- Job: the replaceable seat of an air-opened paint valve in a paint gun. When the stem lifts, paint enters from the side and leaves along the axis, or in a second such valve the other way.
- Datum: the floor of the valve's piston room. Depths run inward from it.
- Cavity: M12 x 1 thread to 5.5; 10 mm bore, full size from 7.5 to 13; 9 mm bore, full size from 14.5 to a flat floor at 18.5. Tapered lead-ins join them. A 3.5 mm way enters the side at 11.5; another leaves the floor on the axis.
- Stem: 5.1 mm, with two O-rings that need a 5.2 mm bore, at 4.8 and 8.6 when shut. Its 90 degree point must close a 3 mm edge at 15.6. It lifts 2 mm outward. Its piston comes within 0.5 mm of the datum.
- Paint and solvent at 6 bar; 240 a year.

The seat must seal twice outside, guide the stem's rings inside, and come out for cleaning. It is turned from acetal, which resists solvent and gives a smooth bore.

A 4 mm long M12 thread drives it down until its nose meets the cavity floor, so the floor sets the depth of the sealing edge. Six bar on the 10 mm bore pushes with only 47 N. Screw it home with 0.6 N m at most: between the four paint holes only 14.6 mm2 of acetal carries the thrust. A 1.5 mm slot takes the driver and keeps the outer end flush. The stem bore is opened to 6 mm over that slot's depth, then tapers to 5.2, so the outer ring never drags over slot edges, even at full lift.

Grooves for 1 mm O-rings lie on each side of an 8 mm waist. Their 0.75 mm gap squeezes the rings by 25 %. Four 2.5 mm holes take paint from the waist inward; their 19.6 mm2 is well over the 7.1 of the 3 mm outlet. A 118 degree cone ends at that outlet, so the steeper stem point closes on a line.

The model, in build123d:

```python
"""Valve seat. z runs inward along the axis; the brief's datum, the piston room's floor, is at z = 17 (VALVE_FLOOR)."""

import math
from collections import namedtuple
from build123d import *

VALVE_FLOOR = 17
SEAT_D = 10
SEAT_NOSE_D = 9
SEAT_END = 35.5
STEM_D = 5.2
VALVE_WAY_Z = 28.5
VALVE_SEAT_Z = 32.6
EDGE = 0.3
PLAY = 0.1
Turned = namedtuple("Turned", "outer inner", defaults=[()])  # points (diameter, z) or (diameter, z, chamfer), z rising
Bore = namedtuple("Bore", "at along d depth point tap pitch tapped lead reamed", defaults=[118, 0, 0, 0, 0, False])


def sin(angle):
    return math.sin(math.radians(angle))


def cos(angle):
    return math.cos(math.radians(angle))


def point_of(d, angle=118):
    """Height of a drill's point."""
    return d / 2 * cos(angle / 2) / sin(angle / 2)


def groove(d, root, z, width=2):
    return [(d, z), (root, z), (root, z + width), (d, z + width)]


def chamfered(piece):
    """Outer and inner line of a turned piece with their chamfers."""
    inner = list(piece.inner) or [(0, piece.outer[0][1]), (0, piece.outer[-1][1])]
    loop, lines = [*piece.outer, *inner[::-1]], ([], [])
    for k, corner in enumerate(loop):
        here, size = Vector(corner[0] / 2, corner[1]), corner[2] if len(corner) > 2 else 0
        sides = [Vector(p[0] / 2, p[1]) for p in (loop[k - 1], loop[(k + 1) % len(loop)])]
        for p in [here + (side - here).normalized() * size for side in sides] if size else [here]:
            lines[k >= len(piece.outer)].append((round(2 * p.X, 4), round(p.Y, 4)))
    return lines[0], lines[1][::-1]


def half_section(piece, plane=Plane.XY):
    outer, inner = chamfered(piece)
    corners = list(dict.fromkeys((d / 2, z) for d, z in outer + inner[::-1]))
    with BuildSketch(Plane(plane.origin, plane.x_dir, -plane.y_dir)) as section:
        Polygon(*corners, align=None)
    return section.sketch


def turn(piece, plane=Plane.XY, mode=Mode.ADD):
    revolve(half_section(piece, plane), Axis(plane.origin, plane.z_dir), mode=mode)


def drill(bores):
    for b in bores:
        mouth = [(b.tap, -b.lead), (b.tap, b.tapped), (b.d, b.tapped)] if b.tap else [(b.d, -b.lead)]
        hole = Turned([*mouth, (b.d, b.depth)], [(0, -b.lead), (0, b.depth + point_of(b.d, b.point))])
        turn(hole, Plane(b.at, z_dir=b.along), Mode.SUBTRACT)


def radial(count, r, z, d, depth, start=0):
    angles = [start + 360 * k / count for k in range(count)]
    return [Bore((r * cos(a), r * sin(a), z), (-cos(a), -sin(a), 0), d, depth) for a in angles]


SEAT_RINGS = (25.2, 32.1)
DRIVE_SLOT, SLOT_MOUTH = 1.5, 1.8  # the mouth is opened past the slot, so that no O-ring drags over it
VALVE_SEAT = Turned(
    [(12, VALVE_FLOOR, 0.5), (12, VALVE_FLOOR + 4, 0.5), (SEAT_D - PLAY, VALVE_FLOOR + 4), *groove(SEAT_D - PLAY, 8.5, SEAT_RINGS[0] - 0.7, 1.4),
     (SEAT_D - PLAY, VALVE_WAY_Z - 1.8), (8, VALVE_WAY_Z - 1.8), (8, VALVE_WAY_Z + 1.8), (SEAT_NOSE_D - PLAY, VALVE_WAY_Z + 1.8), *groove(SEAT_NOSE_D - PLAY, 7.5, SEAT_RINGS[1] - 0.7, 1.4), (SEAT_NOSE_D - PLAY, SEAT_END, 0.5)],
    [(STEM_D + 0.8, VALVE_FLOOR), (STEM_D + 0.8, VALVE_FLOOR + SLOT_MOUTH - EDGE), (STEM_D, VALVE_FLOOR + SLOT_MOUTH - EDGE + point_of(0.8, 60)), (STEM_D, VALVE_SEAT_Z - point_of(STEM_D - 3)), (3, VALVE_SEAT_Z), (3, SEAT_END)],
)
VALVE_SEAT_HOLES = radial(4, SEAT_D / 2, VALVE_WAY_Z, 2.5, 3.2)

with BuildPart() as seat:
    turn(VALVE_SEAT)
    drill(VALVE_SEAT_HOLES)
    with Locations((0, 0, VALVE_FLOOR)):
        Box(2 * SEAT_D, DRIVE_SLOT, 2 * DRIVE_SLOT, mode=Mode.SUBTRACT)

result = seat.part
```
